Front of a plug-in network module: it fills an opening in a rack power switch, carries the module's two boards and lets ports, display and keys through. 4,000 a year, indoors.

Datum: opening's middle, case underside, case front face; (x,z), mm.
- Opening: x ±78.3, up to z 43.3. The plate seats 1.2 behind the front face, flush in front, M3 at (±73.3,20.5). Behind, a roof at z 43.5 runs back to y 27.
- Display board, 6 behind the face, M3: (-63.5,21.4),(3.2,9),(7.6,27.8). Network board, 16 behind: (-64,8),(-64,34.8),(25.5,24.5),(43.5,30.9).
- Display 40.9x30.7: (-30.7,21.45).
- Jacks 17.4x17: (58.5,30.9),(58.5,11),(37.5,11),(16.2,11).
- USB-A 6.7x14.1: (33,30.8). Console bezel 10.4x15, corners 2: (16.7,31).
- Key stems 5.4: (-4.05,33.1),(-4.05,21.1),(-4.05,9.1). Lamp 3: (4.2,33.1). Pinhole reset: (4.5,21.1).
- A film, 147.8x39.8, covers the face about (0,21.1), but not the two M3 screws.

Staff push the module home by this plate, with an estimated 20 N. The ports' shields are earthed through the posts, this plate and its two M3 screws.

The plate must be flush with a seat 1.2 mm behind the face, so it is 1.2 mm DC01 steel, punched, folded, laser cut at two windows and powder coated. It is 154.4 mm wide and leaves 1.1 mm a side in the opening.

The ports take away much of the sheet: only 2.4 mm is left between the two jacks that stand one above the other, and 1.95 mm below the three lower jacks. A flange folded back along the top, 23.4 mm deep, stiffens what remains. It runs 0.6 mm under the roof and so covers the boards from above.

Each jack's window is 0.25 mm larger a side, and the display's 0.4 mm. The reset hole is 1.9 mm, so a pin reaches the switch and a finger doesn't.

Two windows lie too near the top bend to be punched before folding. Folding drags an edge that is closer than two sheet thicknesses, 2.4 mm, to the start of the bend; the upper jack's is 1.25 mm away and the console's 2.2 mm. Both windows are therefore laser cut after folding, with the plate located on its two M3 holes. This costs a second set-up. The cut is made with nitrogen, which leaves no oxide on the edges, so the powder holds there.

Seven posts carry the boards. They are 6 mm across, and two come within 1 mm of the console window, where clinching would bulge the edge. The posts are therefore riveted: a 4.2 mm hole centres each, and a countersink 5.2 mm across takes its flare, flush under the film. The two M3 screws are countersunk as well. All nine countersinks are masked from the powder, because the ports' shields are earthed through them.

The model, in build123d:

```python
"""Faceplate, lying face up: y here is the brief's z, the front face is at z 0, and depth runs toward -z."""

from build123d import *

SHEET, BEND = 1.2, 0.8  # steel thickness and inside bend radius
SINK = 6
SINK_HOLE = 4.3
LAMP_CLEAR = 3.8
KEY_HOLE = 6.3
FACEPLATE, FACEPLATE_Z = 77.2, (0.3, 42.9)
FACEPLATE_FLANGE = 23.4  # runs under the roof
MODULE_SCREWS = [(way * 73.3, 20.5) for way in (-1, 1)]
WINDOW, WINDOW_AT = (40.3, 30.1), (-30.7, 21.45)
KEYS = [(-4.05, 21.1 + 12 * k) for k in (1, 0, -1)]
STATUS_AT, RESET_AT, RESET_HOLE = (4.2, 33.1), (4.5, 21.1), 1.9
USB_AT = (33, 30.8)
USB_WINDOW = (7.4, 14.8)
CONSOLE_WINDOW, CONSOLE_WINDOW_AT, CONSOLE_CORNER = (10.8, 15.4), (16.7, 31), 2
JACK = (17.4, 17)
LIT_JACKS, SENSOR_JACK = [(58.5, 30.9), (58.5, 11), (37.5, 11)], (16.2, 11)  # network, link B, link A; universal I/O
DISPLAY_POSTS = [(-63.5, 21.4), (3.2, 9), (7.6, 27.8)]
NETWORK_POSTS = [(-64, 8), (-64, 34.8), (25.5, 24.5), (43.5, 30.9)]
POST_SHANK = 4.2
POST_FLARE = 5.2
CUT = Mode.SUBTRACT
ON = (Align.CENTER, Align.CENTER, Align.MIN)


def both(half, middle=0):
    return middle - half, middle + half


def rods(d, z, at=((0, 0),), mode=Mode.ADD):
    """Upright cylinders between two heights."""
    with Locations(*[(x, y, min(z)) for x, y in at]):
        Cylinder(d / 2, abs(z[1] - z[0]), align=ON, mode=mode)


def pull(sketch, span, plane=Plane.XY, taper=0, mode=Mode.ADD):
    """Extrudes a sketch between two values of the axis square to its plane; with taper, its walls lean in by that draft."""
    normal = Vector(*(abs(v) for v in plane.z_dir))
    start = Plane(normal * span[0], z_dir=normal * (span[1] - span[0]))
    prism = extrude(Pos(start.origin) * plane.location * sketch, abs(span[1] - span[0]), dir=start.z_dir, mode=Mode.PRIVATE if taper else mode)
    if taper:
        add([solid.draft(solid.faces().filter_by(start, reverse=True), start, taper) for solid in prism.solids()], mode=mode)


def pads(size, at=((0, 0),), radius=0):
    """Rectangles of one size, with round corners if a radius is given."""
    with BuildSketch(mode=Mode.PRIVATE) as sketch:
        with Locations(*at):
            RectangleRounded(size[0], size[1], radius) if radius else Rectangle(size[0], size[1])
    return sketch.sketch


def strip(points, thick, radius):
    """The section of a bent sheet whose middle runs through the points; radius is the inside one."""
    line = [Vector(*p) for p in points]
    ways = [(b - a).normalized() for a, b in zip(line, line[1:])]
    sides, corners = {1: [], -1: []}, []
    for point, before, after in zip(line, ways[:1] + ways, ways + ways[-1:]):
        mitre = Vector(0, 0, 1).cross(before + after) / (1 + before.dot(after))
        left = before.cross(after).Z
        for side, edge in sides.items():
            edge.append(point + mitre * (side * thick / 2))
            if abs(left) > 1e-6:
                corners.append((edge[-1], radius if side * left > 0 else radius + thick))
    with BuildSketch(mode=Mode.PRIVATE) as sketch:
        Polygon(*sides[-1], *sides[1][::-1], align=None)
        for corner, r in corners:
            fillet(sketch.vertices().sort_by_distance(corner)[0], r)
    return sketch.sketch


def grown(size, by):
    return size[0] + by, size[1] + by


def countersinks(places):
    with Locations(*places):
        CounterSinkHole(SINK_HOLE / 2, SINK / 2, depth=SHEET, counter_sink_angle=90)


FACEPLATE_WINDOWS = [(grown(WINDOW, 1.4), [WINDOW_AT]), (grown(JACK, 0.5), LIT_JACKS + [SENSOR_JACK]), (USB_WINDOW, [USB_AT])]
FACEPLATE_HOLES = [(KEY_HOLE, KEYS), (LAMP_CLEAR, [STATUS_AT]), (RESET_HOLE, [RESET_AT]), (POST_SHANK, DISPLAY_POSTS + NETWORK_POSTS)]

mid, (low, top) = SHEET / 2, FACEPLATE_Z
with BuildPart() as plate:
    pull(strip([(low, -mid), (top - mid, -mid), (top - mid, -FACEPLATE_FLANGE)], SHEET, BEND), both(FACEPLATE), Plane.YZ)
    # the upper jack's window and the console's are laser cut after folding, before coating; all else is punched flat
    for size, at in FACEPLATE_WINDOWS:
        pull(pads(size, at), (-SHEET, 0), mode=CUT)
    pull(pads(CONSOLE_WINDOW, [CONSOLE_WINDOW_AT], CONSOLE_CORNER), (-SHEET, 0), mode=CUT)
    for d, at in FACEPLATE_HOLES:
        rods(d, (-SHEET, 0), at, CUT)
    # all nine countersinks are masked from the powder: they earth the ports' shields
    countersinks([Pos(*at) for at in MODULE_SCREWS])
    with Locations(*DISPLAY_POSTS, *NETWORK_POSTS):  # for the posts' flares, under the film
        CounterSinkHole(POST_SHANK / 2, POST_FLARE / 2, depth=SHEET, counter_sink_angle=90)

result = plate.part
```
